- Swings through 27° on a fixed axle, guides a sliding rod and props two wings from below.
- Datum: swing axis at the rod's middle; X toward the post, Y up the rod, Z forward.
- Axle: 4.8 mm across, from the post's face at X = 20.5 to its end at 4.5. A groove 2.8 mm across lies between 6.1 and 8.1. The head beyond it is cut flat 1.4 mm forward of the axis.
- Rod: 5 mm wide, Z = -1.2 to 2.8, with a key and an eye 3.4 mm wide reaching Z = 5.2. The eye must pass through. The rod slides 23 mm and turns the rocker.
- Wings: hinged on the rod at X = ±2.4, undersides 0.8 mm below the hinges. Hinges travel from Y = 11.1 to 34.2 and slope 5° down toward the rear. Wanted: 24° below level to 46° above.
- The rod's head starts 5.7 mm below the hinges.
- Load: 4.1 N square to a wing at one prop. Wings within 5° of each other.
- 200 a year.

The beat fixes the props. Standing them at X = ±18.5, as wide as the post allows, gives a 16.1 mm lever. With round tips centred 24.1 mm above the swing axis, they move the wings from -24° to 46°. The tips slope 5° to match the hinges. With a wing fully raised, the side load is 4.1 × sin 46° = 2.9 N. On a section 3.6 by 4 mm that gives about 8 MPa.

I print it solid in PLA on its back, so the props bend along the layers.

The bearing is 16.1 mm long with 0.4 mm of play, since its tilt shows at the wings: about 1.5°, or 3.5° between them. A tooth inside it passes over the axle's cut head with the props turned forward, then locks in the groove as they swing up.

The guide is 12 mm long, so that the rod turns the rocker without jamming. Its upper 6 mm fit closely, with 0.15 mm at each side; below, the sides are eased by 0.2 mm so that the rod can tilt. A keyway passes the eye.

The model, in build123d:

```python
"""Rocker. Cross bar, rod guide and two uprights. Y runs up the rod, Z forward."""

import math
from build123d import *

CLOSE = 0.2  # pivots whose play shows at the wings
SLIP = 0.15
SNUG = 0.1
END_PLAY = 0.2
EDGE = 0.3
SLEEVE_TOP = 68
POST_SIDE = 8
CRANK_Z = SLEEVE_TOP + 14
ROCKER_Z = CRANK_Z + 49
ROD_X = -24.5
THROW = 11.5
ROD_LONG = 71.6  # crankpin to wing roots
HINGE_X = 2.4
HINGE_TILT = 5  # the wing roots slope down toward the tail
CRANK_ANGLE = -4
DIHEDRAL = 21.5
BOSS_BEVEL = 1.2
POST_FACE = POST_SIDE / 2 + END_PLAY
BOSS_EDGE = 0.5
ROD_R = 2.5
ROD_FLAT = 1.5  # its back is flat and square
ROD_BACK = -1.2  # from the rocker's axis
ROD_AHEAD = ROD_BACK + ROD_FLAT
EYE_R = 3.2
EYE_WIDE = 3.4
EYE_AHEAD = ROD_BACK + EYE_R
EYE_FRONT = EYE_AHEAD + EYE_R
BAR_R = 3
ROCKER_HALF = -ROD_X - POST_FACE
ROCKER_BACK, BARREL_R = 3.6, 3.8
AXLE_R, AXLE_LONG = 2.4, 16
GROOVE_R, GROOVE_WIDE, AXLE_HEAD = 1.4, 2, 1.6  # a bayonet keeps the rocker on
GROOVE_X = -POST_SIDE / 2 - AXLE_LONG + AXLE_HEAD
UPRIGHT_WIDE, UPRIGHT_DEEP, UPRIGHT_EDGE = 3.6, 4, 0.6
UPRIGHT_X = ROCKER_HALF - UPRIGHT_WIDE / 2
GUIDE_HALF, GUIDE_WALL, GUIDE_CHIN = 4.2, 1.4, 4
GUIDE_BELOW, GUIDE_ABOVE = 8.5, 3.5  # so long that the rod turns the rocker without jamming
GUIDE_LAND, GUIDE_EASE = 6, 0.2  # below this land its sides are eased, so that the rod is free to tilt sideways
WING_THICK = 1.6


def slider(crank_angle):
    """The rocker's lean, and how far down the rod the crankpin lies from the rocker's axis."""
    back = THROW * math.cos(math.radians(crank_angle))
    down = ROCKER_Z - CRANK_Z - THROW * math.sin(math.radians(crank_angle))
    apart = math.hypot(back, down)
    return math.degrees(math.atan2(back, down) + math.asin(EYE_AHEAD / apart)), math.sqrt(apart**2 - EYE_AHEAD**2)


LEAN, ROD_BELOW = slider(CRANK_ANGLE)
LEVER, TIP_CLEAR = UPRIGHT_X - HINGE_X, (WING_THICK + UPRIGHT_WIDE) / 2
TIP_RISE = LEVER * math.tan(math.radians(DIHEDRAL)) - TIP_CLEAR / math.cos(math.radians(DIHEDRAL))
UPRIGHT_HIGH = ROD_LONG - ROD_BELOW + TIP_RISE / math.cos(math.radians(HINGE_TILT))


def u_section(radius, flat, bevel=0):
    """Half round above, square below."""
    with BuildSketch() as section:
        Circle(radius)
        split(bisect_by=Plane((0, 0, 0), z_dir=(0, 1, 0)))
        Rectangle(2 * radius, flat, align=(Align.CENTER, Align.MAX))
        if bevel:
            chamfer(section.vertices().group_by(Axis.Y)[0], bevel)
    return section.sketch


def extrude_x(section, start, end, y=0, z=0, mode=Mode.ADD):
    """Adds a length of that section, along X, to the part being built."""
    extrude(Plane.YZ.offset(start) * Pos(y, z) * section, end - start, dir=(1, 0, 0), mode=mode)


def faces_at(part, x):
    return part.faces().filter_by(Plane.YZ).filter_by_position(Axis.X, x - SNUG, x + SNUG)


def rim_at(part, x):
    """The outer edges of the face at x."""
    return [edge for face in faces_at(part, x) for edge in face.outer_wire().edges()]


def mouth_at(part, x):
    """The edges of the socket that opens in the face at x."""
    return [edge for face in faces_at(part, x) for wire in face.inner_wires() for edge in wire.edges()]


def guide_section(side_play):
    """The way for the rod, with a keyway that lets the eye through and takes the key."""
    with BuildSketch() as section:
        with Locations((0, ROD_AHEAD + SLIP - side_play)):
            add(u_section(ROD_R + side_play, ROD_FLAT + CLOSE + SLIP - side_play))
        Rectangle(EYE_WIDE + 2 * side_play, EYE_FRONT + CLOSE, align=(Align.CENTER, Align.MIN))
    return section.sketch


front = EYE_FRONT + CLOSE + GUIDE_WALL
with BuildPart() as rocker:
    # The round tips lie parallel to the wing pins.
    with BuildSketch(Plane(Pos(0, UPRIGHT_HIGH, 0) * Rot(-HINGE_TILT, 0, 0))):
        with Locations((-UPRIGHT_X, -UPRIGHT_HIGH / 2), (UPRIGHT_X, -UPRIGHT_HIGH / 2)):
            SlotCenterToCenter(UPRIGHT_HIGH, UPRIGHT_WIDE, rotation=90)
    extrude(amount=2 * ROCKER_BACK, both=True)
    split(bisect_by=Plane.XY.offset(-ROCKER_BACK))
    split(bisect_by=Plane.XY.offset(UPRIGHT_DEEP - ROCKER_BACK), keep=Keep.BOTTOM)
    chamfer(rocker.edges().group_by(Axis.Z)[-1], UPRIGHT_EDGE)
    split(bisect_by=Plane.XZ, keep=Keep.BOTTOM)
    with BuildPart() as bar:
        extrude_x(u_section(BAR_R, ROCKER_BACK, BOSS_BEVEL), -ROCKER_HALF, -GUIDE_HALF)
        chamfer(rim_at(bar, -ROCKER_HALF), BOSS_EDGE)
    extrude_x(u_section(BARREL_R, ROCKER_BACK, BOSS_BEVEL), GUIDE_HALF, ROCKER_HALF)
    # The guide: a close land above, eased below
    with BuildSketch(Plane.YZ):
        Polygon((-GUIDE_BELOW, -ROCKER_BACK), (GUIDE_ABOVE, -ROCKER_BACK), (GUIDE_ABOVE, front), (GUIDE_CHIN - GUIDE_BELOW, front), (-GUIDE_BELOW, front - GUIDE_CHIN), align=None)
    extrude(amount=GUIDE_HALF, both=True)
    chamfer(rocker.edges().filter_by(Axis.Y).group_by(Axis.Z)[-1], UPRIGHT_EDGE)
    extrude(Plane.XZ.offset(-GUIDE_ABOVE) * guide_section(SLIP), GUIDE_LAND, mode=Mode.SUBTRACT)
    extrude(Plane.XZ.offset(GUIDE_LAND - GUIDE_ABOVE) * guide_section(SLIP + GUIDE_EASE), GUIDE_BELOW, mode=Mode.SUBTRACT)
    chamfer(rocker.faces().filter_by(Plane.XZ).filter_by_position(Axis.Y, GUIDE_ABOVE - SNUG, GUIDE_ABOVE + SNUG)[0].inner_wires()[0].edges(), EDGE)
    # The bearing, and in it the tooth that runs in the axle's groove
    with Locations(Pos(ROCKER_HALF, 0, 0) * Rot(0, 90, 0)):
        Hole(AXLE_R + CLOSE, ROCKER_HALF - GUIDE_HALF)
    chamfer(mouth_at(rocker, ROCKER_HALF), EDGE)
    with Locations((GROOVE_X - ROD_X + END_PLAY, GROOVE_R + CLOSE, 0)):
        Box(GROOVE_WIDE - 2 * END_PLAY, AXLE_R - GROOVE_R + SNUG, 2 * AXLE_R, align=(Align.MIN, Align.MIN, Align.CENTER))

result = rocker.part
```
